To set a 9.98 t transformer on its pad, jacks push up under four brackets low on the tank. Each bracket has a level shoe, 25 mm thick, 125 mm wide and 105 mm deep, that sticks out from an upright backing plate; the plate rises 138 mm above the shoe's upper face. Two of the parts asked for here stand on the shoe, 76 mm apart between centres, and carry its load back into the plate. The weight lies off the middle, so if the transformer rocks on two opposite jacks, one bracket takes about 55 kN, and the jack may stand as far out as the shoe's edge. The brackets stay on the unit outdoors; 1200 pieces a year.

The shoe alone would bend like a shelf. An upright plate on it turns that bending into pull and push along a tall edge, so I use a gusset, laser-cut from 16 mm S235 and painted after welding.

It is 130 mm high and 100 mm deep. That leaves 8 mm of backing plate above it and 5 mm of shoe before it, on which the welds can end.

Each gusset takes 27.5 kN. With the jack at the outer edge, the stress at the backing plate is 27,500 × 105/(16 × 130²/6) = 64 MPa, under a third of yield.

Bending fades toward the tip, so the outer edge slopes: full height up to 52 mm out, then down to 35 mm at the front. A 40 mm hole goes through at 52 mm out and 42 mm up. Its centre lies where the plate is still at full height, so the root stays the most stressed section.

The part in FreeCAD (millimetres):

```python
"""Jack cheek."""

import FreeCAD as App
import Part
from FreeCAD import Vector

JACK_CHEEK_T = 16


def fin(points, thick, *bores):
    """A plate that stands square on a wall: its outline is (outward, up)."""
    corners = [Vector(-thick / 2, v, u) for u, v in points]
    face = Part.Face(Part.makePolygon([*corners, corners[0]]))
    piece = face.extrude(Vector(thick, 0, 0))
    for across, places in bores:
        for u, v in places:
            piece = piece.cut(Part.makeCylinder(across / 2, 2 * thick, Vector(-thick, v, u), Vector(1, 0, 0)))
    return piece


result = fin([(0, 0), (100, 0), (100, 35), (52, 130), (0, 130)], JACK_CHEEK_T, (40, [(52, 42)]))
Part.show(result)
```
